This frame holds everything inside a plug-in surge cartridge. Heights (h) count from the base's pocket floor, x and y from the middle.

A cover, 16 x 40 mm inside, slips over it and presses on its top at h 69. Two 35 x 42 varistors with plates, 9 thick together, stand from h 24.3. Below them a 20 x 3.4 gas tube sits at y 1.5, h 12.2, with one face earthed. Behind them a shutter turns 12° about y 3, h 6.7, driven by a 4 mm spring with 8.9 N at h 28.7. The varistors' contact, 5.6 x 14, reaches it at y 11.2, h 46.7.

Blades 1.2 thick leave downward at y ±16. One has a riser beside the shutter, y -17.8 to -9.4, h 20 to 53. A strip from this riser, soldered to the contact, holds the shutter back until the solder melts. The shutter's flag lies over the frame's top, y -19.1 to -15, and swings toward the middle. A lever's finger, x 5 to 7.6, y -9.1 to -7.3, comes up from the base through the sole to h 2.3, and rises when the shutter turns. Base hoods stand 4 high from y ±12.2 outward. A spring clip at y 4, below the floor, must hold the cartridge.

Push 80 N, pull 100 N, -40 to 70 °C, solder melting at 138 °C nearby. 50,000 yearly.

The arrester and the disconnector need separate rooms that are easy to load. A 1 mm web makes two trays, back to back, each filled from its open side. It stands off centre, because the varistor stack needs 9 mm and the shutter far less. The mould's halves part at this web.

A 1.1 mm partition keeps the varistors from the tube's earthed face. A window in the web, 5.8 x 14.2 mm, lets the contact through to the shutter.

The shutter turns on a 4 mm post, hollowed to a 1 mm wall so that it doesn't sink. A channel guides its spring. That force lasts for years at up to 70 °C, so I use glass-filled, flame-retardant PA6.

Two 2 mm studs, headed hot, hold the riser. Beyond y ±12 the sole steps up 4.1 mm over the hoods. Below it a key narrows to 1.6 mm above a 2.4 mm end, and the clip grips its 45° shoulders. Barbs on the narrow ends hold the cover.

The model, in FreeCAD:

```python
"""Carrier. As it is fitted, with heads on its studs, or as it is moulded. The base's pocket floor is at z = 17.3 here, so z = h + 17.3."""

import FreeCAD as App
import Part
from FreeCAD import Vector
from math import radians, sqrt, tan

DRAFT = 0.5
SLOPE = tan(radians(DRAFT))
PLAY = 0.2  # between moulded pieces
SIDES = (-1, 1)
WALL = 1
POCKET_Z = 17.3
SHROUD_Y = (12.2, 19.8)
SHROUD_Z = POCKET_Z + 4
BLADE_Y = 16
BLADE_T = 1.2
BLADE_R = 1
KEY_Y, KEY_NECK, KEY_BULB, KEY_X, KEY_TIP, KEY_LEAD = 4, 1.6, 2.4, 1.8, 10.6, 0.8
FINGER_X = 5
FINGER_SLOT = (-10.4, -6.9)
COVER_Y = 22.5
COVER_Z = POCKET_Z
CROWN_Z = 92.6
ROOM_X, ROOM_Y = 8, 20
CATCH_X = 4.5
CATCH_Z = (25, 28)
CATCH_ROOM = 0.25
CARRIER_X, CARRIER_Y, CARRIER_Z, SOLE_X, SOLE_Z = 7.1, ROOM_Y - 0.15, 86.3, ROOM_X - PLAY, 18.7
STEP_Y, STEP_Z = SHROUD_Y[0] - PLAY, (SHROUD_Z + 0.1, SHROUD_Z + 1.4)  # the sole steps up over the hoods
WEB_X = (1.8, 2.8)
ROOT_R, CORNER_R, SHUT_OFF = WALL / 2, 0.6, 3  # where walls meet the web, and each other; the lean of steel that shuts on steel
MOV_T = 3.4
MOV_Z = (41.6, 83.6)
SOLDER = 0.1
PARTITION_Z = (MOV_Z[0] - 1.15, MOV_Z[0] - 0.05)
OUTER_T = 0.6
CENTRE_T = 0.6
TAIL_W = 14
MOV_X = [WEB_X[0] - OUTER_T - SOLDER - MOV_T - n * (MOV_T + CENTRE_T + 2 * SOLDER) for n in (0, 1)]
TUBE_AT = (1.5, 29.5)
CONTACT_Y = 11.2
CONTACT_Z = 64
CONTACT_W = 3.6
CONTACT_L = 12
CONTACT_H = WEB_X[1] - WEB_X[0]
SHANK_Z = (26, 35)
LOCK_X = -3
STUDS, STUD_D, STUD_HEAD = ((-14.5, 42), (-14.5, 54)), 2, (3.4, 0.7)  # hot riveted over the riser
BEND_Y = BLADE_Y - BLADE_T / 2 - BLADE_R  # where the blades' bends end
FLAG_X = WEB_X[0] - BLADE_T / 2
TUBE_LOCK_X = FLAG_X - BLADE_T / 2 - BLADE_R
PIVOT = (3, 24)
POST_D = 4
TRIP_STOP_Z = (69, 73)
SHUTTER_X = (2.9, 3.9)
SHIELD_Y = (-5, 8.25)
SHIELD_Z = (54, 73.7)
SPRING_Z = 46
SPRING_Y = (-8, 4)
SHUTTER_SPRING = (0.5, 4, 13, 20, SPRING_Y[1] - SPRING_Y[0])  # soft, since the release joint bears it for life


def rect(u, v, r=0):
    """A rectangle's corners; u and v are (from, to), or one number for both sides of the middle."""
    (u0, u1), (v0, v1) = (sorted(s) if isinstance(s, tuple) else (-s, s) for s in (u, v))
    return [(u0, v0, r), (u1, v0, r), (u1, v1, r), (u0, v1, r)]


def about(middle, half):
    return (middle - half, middle + half)


def point(axis, along, u, v):
    """A point at a distance along the x or y axis, and at (u, v) across it."""
    return Vector(along, u, v) if axis == "x" else Vector(u, along, v)


def profile(axis, at, outline, grow=0):
    """A wire round anticlockwise corners (u, v, radius), with its sides moved outwards by grow."""
    corners = []
    for before, here, after in zip(outline[-1:] + outline[:-1], outline, outline[1:] + outline[:1]):
        p = Vector(here[0], here[1], 0)
        a = (p - Vector(before[0], before[1], 0)).normalize()
        b = (Vector(after[0], after[1], 0) - p).normalize()
        half = (a.x * b.y - a.y * b.x) / (1 + a.dot(b))  # tangent of half the turn, negative in a hollow corner
        p = p + (Vector(a.y, -a.x, 0) + a * half) * grow
        r = here[2] if len(here) > 2 else 0
        if r:
            r += grow if half > 0 else -grow
            reach = r * abs(half)
            middle = p + (b - a).normalize() * (r * (sqrt(1 + half ** 2) - 1))
            corners.append([point(axis, at, q.x, q.y) for q in (p - a * reach, middle, p + b * reach)])
        else:
            corners.append([point(axis, at, p.x, p.y)])
    edges = []
    for corner, following in zip(corners, corners[1:] + corners[:1]):
        if len(corner) == 3:
            edges.append(Part.Arc(*corner).toShape())
        edges.append(Part.makeLine(corner[-1], following[0]))
    return Part.Wire(edges)


def pad(axis, start, end, outline, taper=DRAFT):
    """Draws corners (u, v, radius) across an axis and extrudes them from start to end, narrowing by the draft."""
    area = sum(a[0] * b[1] - a[1] * b[0] for a, b in zip(outline, outline[1:] + outline[:1]))
    outline = outline[::1 if area > 0 else -1]  # anticlockwise, also when mirrored
    base = profile(axis, start, outline)
    if not taper:
        return Part.Face(base).extrude(point(axis, end - start, 0, 0))
    tip = profile(axis, end, outline, -abs(end - start) * tan(radians(taper)))
    return Part.makeLoft([base, tip], True, True)


def boss(axis, start, end, at, d, taper=DRAFT):
    """The same for a circle."""
    height = abs(end - start)
    foot, way = point(axis, start, *at), point(axis, end - start, 0, 0)
    if not taper:
        return Part.makeCylinder(d / 2, height, foot, way)
    return Part.makeCone(d / 2, d / 2 - height * tan(radians(taper)), height, foot, way)


def wall_corner(inset, z, r=0):
    """A corner on the carrier's narrow side, which leans with the cover's core."""
    return (CARRIER_Y - inset - (z - COVER_Z) * SLOPE, z, r)


def carrier_outline(inset, top, sole, step=None):
    """The carrier's outside or, a wall further in, a chamber's; its sole is stepped or flat."""
    r = CORNER_R + WALL - inset
    foot = [(STEP_Y - inset, sole, r), (STEP_Y - inset, step, ROOT_R + inset), wall_corner(inset, step, r)] if step else [wall_corner(inset, sole, r)]
    half = foot + [wall_corner(inset, top, r)]
    return half + [(-y, z, r) for y, z, r in half[::-1]]


def chamber(start, end, outline):
    """A room on one side of the carrier's web, rounded where its walls meet the web."""
    room = pad("x", start, end, outline, -DRAFT)
    return room.makeFillet(ROOT_R, [e for e in room.Edges if abs(e.CenterOfMass.x - start) < 1e-4])


def slit(y):
    """Through the carrier's sole, for a blade."""
    return rect(about(y, BLADE_T / 2 + 0.03), (STEP_Z[0] - 1, STEP_Z[1] + 1))


def carrier_body():
    """A web with the arrester's chamber on one side and the disconnector on the other"""
    x0, x1 = WEB_X
    halves = []
    for hand in SIDES:
        half = pad("x", x0, hand * SOLE_X, carrier_outline(0, CARRIER_Z, COVER_Z, STEP_Z[0]))
        halves.append(half.cut(pad("x", hand * CARRIER_X, hand * SOLE_X, rect(COVER_Y, (STEP_Z[1], CROWN_Z)), 0)))
    carrier = halves[0].fuse(halves[1])
    carrier = carrier.cut(chamber(x0, -SOLE_X, carrier_outline(WALL, PARTITION_Z[0], SOLE_Z, STEP_Z[1])))  # the partition parts line from earth
    carrier = carrier.cut(chamber(x0, -SOLE_X, carrier_outline(WALL, CARRIER_Z - WALL, PARTITION_Z[1])))  # and carries the varistors
    carrier = carrier.cut(chamber(x1, SOLE_X, carrier_outline(WALL, CROWN_Z, SOLE_Z, STEP_Z[1])))
    carrier = carrier.cut(pad("x", x1, SOLE_X, rect((-COVER_Y, 0), (76, CROWN_Z)), -DRAFT))  # way for the flag
    carrier = carrier.cut(pad("x", x0, x0 - 2 * ROOT_R, rect((STEP_Y - 2 * WALL, BLADE_Y + 0.5), (STEP_Z[1], STEP_Z[1] + 2 * ROOT_R)), -DRAFT))  # square seat for the tube blade
    carrier = carrier.cut(pad("x", x1, x1 + 2 * ROOT_R, [wall_corner(WALL, z) for z in TRIP_STOP_Z] + [wall_corner(2 * WALL, z) for z in TRIP_STOP_Z[::-1]], -DRAFT))  # square stop for the shutter
    carrier = carrier.cut(pad("x", MOV_X[0] + 0.1, -CARRIER_X, rect(about(TUBE_AT[0], TAIL_W / 2 + 0.4), about(MOV_Z[0], 2)), -DRAFT))  # way for the centre electrode's tail
    carrier = carrier.cut(pad("x", x0, x1, rect(about(CONTACT_Y, CONTACT_W / 2 + CONTACT_H + 0.1), about(CONTACT_Z, CONTACT_L / 2 + CONTACT_H + 0.1), 0.3), 0))  # window of the release joint
    carrier = carrier.fuse(boss("x", x1, CARRIER_X, PIVOT, POST_D))
    carrier = carrier.cut(boss("x", x0, CARRIER_X - WALL, PIVOT, POST_D - 2 * WALL))
    carrier = carrier.fuse(pad("x", x1, CARRIER_X, spring_cup(SPRING_Y[0], 1, 8)))
    carrier = carrier.fuse(pad("x", x1, SHUTTER_X[1] + 1, rect((SHIELD_Y[0] - 1.4, SHIELD_Y[0] - PLAY), (SHIELD_Z[0], SHIELD_Z[0] + 3)), 0))  # the shutter is held against it while the strip is soldered
    carrier = carrier.cut(pad("x", LOCK_X, SOLE_X, slit(-BLADE_Y), -SHUT_OFF))  # close at its end, where the blade seats
    carrier = carrier.cut(pad("x", TUBE_LOCK_X, -SOLE_X, slit(BLADE_Y), -DRAFT))
    carrier = carrier.cut(pad("x", x0, x1, rect(about(-BLADE_Y, BLADE_T / 2 + 0.1), (STEP_Z[1] - 0.1, SHANK_Z[1] + 0.1)), 0))
    carrier = carrier.cut(pad("x", x0, x1, rect((-BLADE_Y, -BEND_Y), (SHANK_Z[0] - 0.1, SHANK_Z[1] + 0.1)), 0))
    carrier = carrier.cut(pad("x", FINGER_X - 2 * PLAY, SOLE_X, rect(FINGER_SLOT, (COVER_Z - 1, SOLE_Z + 1)), -DRAFT))  # way in for the lever's finger
    neck, bulb = KEY_NECK / 2, KEY_BULB / 2
    key = [(neck, COVER_Z + 0.5), (neck, 13.5), (bulb, 13.1), (bulb, 12.5), (0.45, KEY_TIP)]  # coding key: the clip bears on its shoulders
    carrier = carrier.fuse(pad("x", x0, -KEY_X, [(KEY_Y + y, z) for y, z in key] + [(KEY_Y - y, z) for y, z in key[::-1]]))
    for hand in SIDES:
        carrier = carrier.cut(pad("y", *about(KEY_Y, KEY_BULB), [(hand * KEY_X, KEY_TIP), (hand * (KEY_X - KEY_LEAD), KEY_TIP), (hand * KEY_X, KEY_TIP + KEY_LEAD)], 0))
    for side in SIDES:  # barbs for the cover, with room for the scatter of both mouldings up to the roof ribs
        z0, z1 = CATCH_Z[0] + CATCH_ROOM, CATCH_Z[1] - 0.1
        for hand in SIDES:
            carrier = carrier.fuse(pad("x", x0, hand * (CATCH_X - PLAY), [(side * (CARRIER_Y - 0.3), z0), (side * (ROOM_Y + 0.5), z0), (side * (ROOM_Y + 0.5), z0 + 0.6), (side * (CARRIER_Y - 0.3), z1)]))
    return carrier


def spring_cup(y, way, depth):
    """The section of a seat for the shutter's spring, at y and open that way."""
    half = SHUTTER_SPRING[1] / 2 + PLAY
    lip = [(y, half), (y + depth * way, half), (y + depth * way, half + 1.1), (y - 1.2 * way, half + 1.1)]
    return [(u, SPRING_Z + v) for u, v in lip] + [(u, SPRING_Z - v) for u, v in lip[::-1]]


riveted = True

(d, h), top = STUD_HEAD, WEB_X[1] + BLADE_T
carrier = carrier_body()
for at in STUDS:
    carrier = carrier.fuse(boss("x", WEB_X[1], top + (0 if riveted else h * (d / STUD_D) ** 2), at, STUD_D))
    if riveted:
        carrier = carrier.fuse(boss("x", top, top + h, at, d, 0))

result = carrier.removeSplitter()
Part.show(result)
```
